The stainless plasma chamber of a microwave ion source is cooled by water that runs round a turned waist, and this part closes the waist from outside. Measured down from the underside of the chamber's flange, the body is 180 mm in diameter to 14 mm, 160 mm from there to 125 mm, and 180 mm again to its end at 145 mm; water enters and leaves through the body, at up to 0.4 MPa. An electromagnet whose narrowest bore is 190 mm is slid over the finished chamber from below, and its field has to reach the plasma undisturbed; 10 are made a year.

A plain sleeve will do, since the water's ports are in the chamber body. It is rolled from 3 mm stainless sheet and seam welded. Rolling alone does not hold the bore closely enough to slip on, so the seam is ground flush inside and the sleeve is stretched to size on an expanding mandrel. It is then welded to the body at both ends. 304 matches the chamber for welding, stands up to water, and is practically non-magnetic, so it does not draw the magnet's field aside.

The bore is 180.2 mm, which slips over the 180 mm lands with 0.1 mm all round for the weld. The length is 130 mm. Placed 5 mm below the flange, it laps the upper land by 9 mm and the lower one by 10 mm, and leaves a step at each end for the weld.

The wall is limited by the magnet. At 3 mm the outside is 186.2 mm, which passes the 190 mm bore with 1.9 mm on each side. It is strong enough: 0.4 x 183 / (2 x 3) = 12 MPa round the sleeve.

The model, in FreeCAD:

```python
"""Water jacket. Its lower end is on z = 0, 135 mm below the underside of the chamber's flange; z points up to the flange."""

import FreeCAD as App
import Part
from FreeCAD import Vector

WELD_PLAY = 0.2
SOURCE_FLANGE_T = 20
PLASMA_D = 180
PLASMA_DEEP = 150
WATER_JACKET_T = 3


def ring(outside, inside, length):
    return Part.makeCylinder(outside / 2, length).cut(Part.makeCylinder(inside / 2, length))


result = ring(PLASMA_D + WELD_PLAY + 2 * WATER_JACKET_T, PLASMA_D + WELD_PLAY, PLASMA_DEEP - SOURCE_FLANGE_T)
Part.show(result)
```
